At each end of a three-cell series, a battery lead has to be joined to the outermost contact in a plastic holder. From that cell's axis on the end wall, the lead's solder point is 7.8 mm towards the middle and 6.6 mm down; the floor is 9.3 mm down, and at the plus end a ramp begins 4.05 mm above the axis. An eyelet 3 mm in diameter clamps the tag at the axis. At the minus end, a coil spring of 6 mm outside diameter is soldered round the eyelet's head. The lead is 0.5 mm² copper, 1.4 mm over its insulation, and carries 4 A at most. One design should serve both ends, which makes 4,000 a year.

I make the tag from 0.3 mm nickel silver, which takes solder from both the spring and the copper lead and needs no plating. It is laser-cut flat, then tumbled.

A round pad of 7.5 mm sits on the cell's axis with a 3.1 mm hole for the eyelet. It leaves 0.75 mm round the spring for solder and stays 0.3 mm below the ramp.

From the pad, a tail 3.4 mm wide runs to the solder point, √(7.8² + 6.6²) = 10.2 mm away. A 1.4 mm hole there locates the lead for soldering. The tail's round end reaches 8.3 mm below the axis and so clears the floor by 1 mm.

At about 0.3 µΩ m, the tail's 3.4 x 0.3 mm section has 3 mΩ over that length, a loss of 0.05 W at 4 A. Because the tag is flat and symmetric about its tail, the same piece fits both ends.

The model, in build123d:

```python
"""Lead tag. The origin is on the cell's axis and the tail lies along +x; in the holder it slopes 40 degrees down towards the middle."""

import math
from build123d import *

CELL_D = 18.6
CELL_PITCH = 19.8
HOLDER_FEET = 1.8
HOLDER_FLOOR = 1.5
EYELET_D = 3
LEAD_HOLES = [(-12, 6), (-8, 5.2)]
STRIP_W, STRIP_T, TAG_W = 7.5, 0.3, 3.4
LEAD_D = 1.4
FLOOR_TOP = HOLDER_FEET + HOLDER_FLOOR
CELL_Z = FLOOR_TOP + CELL_D / 2
TAG_L = math.dist((-CELL_PITCH, CELL_Z), LEAD_HOLES[0])
CUT = Mode.SUBTRACT

with BuildPart() as tag:
    with BuildSketch():
        Circle(STRIP_W / 2)
        SlotCenterPoint((TAG_L / 2, 0), (0, 0), TAG_W)
        Circle(EYELET_D / 2 + 0.05, mode=CUT)
        with Locations((TAG_L, 0)):
            Circle(LEAD_D / 2, mode=CUT)
    extrude(amount=STRIP_T)

result = tag.part
```
